- Carries index and middle finger on a driven lever beside the hand: presses them shut, lifts them open.
- Datum: a point in the plane of the lever tip's inner face, 0.4 mm beyond its +Y edge. X runs along the fingers to their tips, Y is the way they push back, depth is measured off the face.
- Index finger: 16 mm thick, back at Y 5.7, middle 9.5 mm deep. Middle finger: 17 mm thick, back at Y 13.2, middle 27.8 mm deep.
- Landing on the lever: X -14.5 to 4, Y -10 to -2 (only -8 to -2 at X 4), with 2.1 mm holes at (1.1, -5.2), (-4.8, -5.8) and (-10.7, -5). The rivets' tails stand 0.9 mm high on the finger side, under a 2 mm foam pad.
- Load along Y: 25 N on each finger, or at worst 50 N on the middle finger alone.
- The fingers slide in lengthwise; they have little feeling.
- 100 a year.

One strip can do both jobs. From a foot on the lever it arches over the index finger, dips, arches over the middle finger and returns under both. The end turns up about 5 mm short of the lever.

The strip is 8.5 mm wide and 1 mm thick. At its root, 25 N × (9 + 27.3) mm = 0.91 N m gives 640 MPa, which only spring-hard 301 carries. With 50 N on the middle finger alone it is 960 MPa, about the yield of full-hard strip. That case has no margin and must be tested. A thicker strip would be stiffer, but harder to bend and heavier on the fingers.

Hard strip cracks in tight bends, so the inside radii are 4 mm or more. The arches have 10 and 8.5 mm. The foot widens to nearly 19 mm for its three holes: two share the pull, and the third keeps the foot from turning. It is cut flat, formed over mandrels and polished, with no press tool.

CAD program (build123d, mm):

```python
"""Far finger band. The foot's face at Z = 1 lies on the lever; depth runs from there toward -Z."""

import math
from collections import namedtuple
from build123d import *

BAND_T = 1  # spring strip
SMALL_RIVET_HOLE = 2.1
FAR_BAND_W = 8.5
FAR_BAND = [(-0.5, -60, 5), (1.1, -48, 10), (1.1, 82, 4), (1.1, -224, 8.5), (18.8, -45, 8)]
FAR_BAND_END = 1.5  # the finger rest ends turned up beyond the index finger's middle
FAR_FOOT = [(-FAR_BAND_W / 2, -1.6, 0.8), (-14.5, -2, 2), (-14.5, -10, 2), (FAR_BAND_W / 2, -8, 2)]  # inside the lever's tip
FAR_RIVETS = [(1.1, -5.2), (-4.8, -5.8), (-10.7, -5)]  # stainless, flush outside and polished over


def spot(place, *point):
    """A point of a placed piece, in the frame that it is placed in."""
    return (place * Pos(*point)).position


def flat(point):
    return point.X, point.Y


def rounded(corners):
    """The face inside corners (x, y, radius)."""
    turns = []
    for before, (x, y, radius), after in zip(corners[-1:] + corners[:-1], corners, corners[1:] + corners[:1]):
        corner = Vector(x, y)
        back, on = (Vector(before[:2]) - corner).normalized(), (Vector(after[:2]) - corner).normalized()
        half = math.radians(back.get_angle(on)) / 2
        leg, crest = radius / math.tan(half), radius / math.sin(half) - radius
        turns.append((corner + back * leg, corner + (back + on).normalized() * crest, corner + on * leg) if radius else (corner, None, corner))
    edges = []
    for (start, crest, end), (following, _, _) in zip(turns, turns[1:] + turns[:1]):
        if crest is not None:
            edges.append(Edge.make_three_point_arc(start, crest, end))
        edges.append(Edge.make_line(end, following))
    face = Face(Wire(edges))
    return face if face.normal_at().Z > 0 else -face


class Bend(namedtuple("Bend", "start end angle radius t")):
    """Begins on the line from start to end, and folds what lies left of it: up for a positive angle."""

    @property
    def k(self):
        return 0.38 if self.radius <= self.t else 0.43 if self.radius <= 3 * self.t else 0.5

    @property
    def allowance(self):
        return math.radians(abs(self.angle)) * (self.radius + self.k * self.t)

    @property
    def left(self):
        return Vector(0, 0, 1).cross(Vector(self.end) - Vector(self.start)).normalized()

    @property
    def axis(self):
        return Axis(Vector(*self.start, self.t + self.radius if self.angle > 0 else -self.radius), Vector(self.end) - Vector(self.start))

    def line(self, share):
        """The line across the blank at that share of the allowance."""
        return [Vector(p) + self.left * self.allowance * share for p in (self.start, self.end)]

    def carry(self, share=1):
        """Where the blank beyond that line goes."""
        turn = Location((0, 0, 0), self.axis.direction, self.angle * share)
        return Pos(self.axis.position) * turn * Pos(-self.axis.position - self.left * self.allowance * share)


def bent_zone(blank, bend, steps=12):
    """The bent part itself: turned where its edges run straight round, lofted where they wander."""
    sections = []
    for share in (k / steps for k in range(steps + 1)):
        start, end = bend.line(share)
        across = max((blank & Edge.make_line(start, end)).edges(), key=lambda edge: edge.length)
        a, b = sorted((across @ 0, across @ 1), key=lambda p: (p - start).length)
        up = Vector(0, 0, bend.t)
        sections.append(((a - start).length, (b - start).length, Wire.make_polygon([spot(bend.carry(share), *p) for p in (a, b, b + up, a + up)])))
    if all(abs(a - sections[0][0]) + abs(b - sections[0][1]) < 1e-6 for a, b, _ in sections):
        return Solid.revolve(Face(sections[0][2]), abs(bend.angle), bend.axis if bend.angle > 0 else bend.axis.reverse())
    return Solid.make_loft([wire for _, _, wire in sections])


def folded(blank, t, bends):
    """The flats and bends of a blank of thickness t, with the bends listed from the base outward."""
    flats, solids = [(blank.face(), Location())], []
    for bend in bends:
        zone = Face(Wire.make_polygon(bend.line(0) + bend.line(1)[::-1]))
        face, place = flats.pop(min(range(len(flats)), key=lambda k: flats[k][0].distance_to(zone.center())))
        solids.append(bent_zone(blank.face(), bend).moved(place))
        for part in (face - zone).faces():
            beyond = part.distance_to(Edge.make_line(*bend.line(0))) > 1e-4
            flats.append((part, place * bend.carry() if beyond else place))
    return solids + [Solid.extrude(face, (0, 0, t)).moved(place) for face, place in flats]


def strip_bends(steps, t, width, place=Location()):
    """Bends across a strip that runs along Y from 0, from steps (straight, angle, inner radius), and where the last one ends."""
    bends, y = [], 0
    for straight, angle, radius in steps:
        y += straight
        bends.append(Bend(flat(spot(place, -width / 2 - 1, y)), flat(spot(place, width / 2 + 1, y)), angle, radius, t))
        y += bends[-1].allowance
    return bends, y


def far_band_bends():
    bends, y = strip_bends(FAR_BAND, BAND_T, FAR_BAND_W)
    return bends, y + FAR_BAND_END


def far_band_blank():
    length, side = far_band_bends()[1], FAR_BAND_W / 2
    with BuildSketch() as blank:
        add(rounded([*FAR_FOOT, (side, length, 1.4), (-side, length, 1.4)]))
        with Locations(*FAR_RIVETS):
            Circle(SMALL_RIVET_HOLE / 2, mode=Mode.SUBTRACT)
    return blank.sketch


sheet = folded(far_band_blank(), BAND_T, far_band_bends()[0])
with BuildPart() as band:
    add(sheet)

result = band.part
```
